A heat sink carries 45 W, and its air must go through the fins and out of the box, not round them. Datum is the middle of the sink's length, on its board side: x along the airflow, z away from the board.

The sink fills x −65 to 65, y −40 to 0, z 0 to 40. Its base is the 8 mm next to y 0; the channels run along x and are open towards y −40. M3 threads sit in the z 40 face at x ±20, y −4. A 40 × 40 × 20 fan follows at x 65 to 85, centred at y −20, z 20. The box's panel has its inner face at x 108, with eight slots of 30 × 4 at 6.5 pitch, stacked along y and centred at y −20, z 29.4. A thermostat sits on the sink's y 0 face. The sink may reach 80 °C. 100 robots a year, one in each.

Two leaks have to be shut: the channels' open side, and the space between fan and panel. A wall 1.5 mm thick lies 0.3 mm off the fin tips and runs the full length of sink and fan. A duct then laps the fan by 6 mm and changes from its 40 mm square to a mouth of 52 × 29 in front of the slots, shifted 9.4 mm in z to meet them.

The duct stops 1.4 mm short of the panel. Foam tape of 2 mm fills that gap under slight pressure, so the panel can come off without touching the shroud.

A second wall on the z 40 face carries two 3.4 mm holes for the M3 screws. Nothing covers the thermostat's side.

The skewed duct would need a costly tool, and a hundred a year don't justify one. It is sintered from PA12 powder, which needs no draft and holds its shape at 80 °C under so small a load.

CAD program (CadQuery, mm):

```python
"""Sink shroud."""

import cadquery as cq

CLEAR = {3: 3.4, 4: 4.5, 5: 5.5, 6: 6.6, 8: 9}  # ISO 273, medium
STANDOFF_H = 10
BOARD_T = 1.6
FOG_BOARD_AT = (295, 447)
SINK = (130, 40, 40)
SINK_AT = (10, -2)
SINK_BASE = 8
COOLER = (40, 20)
SHROUD_T, SHROUD_PLAY, SHROUD_LAP, SHROUD_SCREWS = 1.5, 0.3, 6, 20  # it shuts the fins' channels, laps the fan, and leads its air to the panel
MOUTH_X = -77
MOUTH = (29, 52)
MOUTH_GAP = 1.4
BOX_HALF = 118
BOX_Y = (220, 415)
BOX_T = 2


def both(half):
    return (-half, half)


def block(x, y, z):
    size = (x[1] - x[0], y[1] - y[0], z[1] - z[0])
    return cq.Workplane("XY", origin=(x[0], y[0], z[0])).box(*size, centered=False)


SHROUD_HOLES = [(x, -SINK_BASE / 2) for x in both(SHROUD_SCREWS)]
SHROUD_END = BOX_Y[1] - BOX_T - MOUTH_GAP - FOG_BOARD_AT[0] - SINK_AT[0]
MOUTH_AT = (-SINK[1] / 2, MOUTH_X + BOX_HALF - STANDOFF_H - BOARD_T)


def shroud_duct(stations, wall):
    sections = cq.Workplane("YZ")
    for x, size, centre in stations:
        plane = cq.Workplane("YZ", origin=(x, *centre))
        sections = sections.copyWorkplane(plane).rect(size[0] + 2 * wall, size[1] + 2 * wall)
    return sections.loft(ruled=True)


def make_sink_shroud():
    """In the heat sink's coordinates"""
    (length, depth, height), side = SINK, COOLER[0] + 2 * SHROUD_PLAY
    fan, under, middle = length / 2 + COOLER[1], -depth - SHROUD_PLAY, (-depth / 2, height / 2)
    stations = [(fan - SHROUD_LAP, (side, side), middle), (fan + 3, (side, side), middle), (SHROUD_END - 3, MOUTH[::-1], MOUTH_AT), (SHROUD_END, MOUTH[::-1], MOUTH_AT)]
    screws = cq.Workplane("XY", origin=(0, 0, height)).pushPoints(SHROUD_HOLES).circle(CLEAR[3] / 2).extrude(2 * SHROUD_T)
    return (
        shroud_duct(stations, SHROUD_T)
        .union(block((-length / 2, fan), (under - SHROUD_T, under), (SHROUD_PLAY, height)))
        .union(block((-length / 2, fan), (under - SHROUD_T, 0), (height, height + SHROUD_PLAY + SHROUD_T)))
        .cut(block((length / 2 - 2, fan), (under, 0), (height, height + SHROUD_PLAY)))
        .cut(shroud_duct(stations, 0))
        .cut(screws)
    )


result = make_sink_shroud()
```
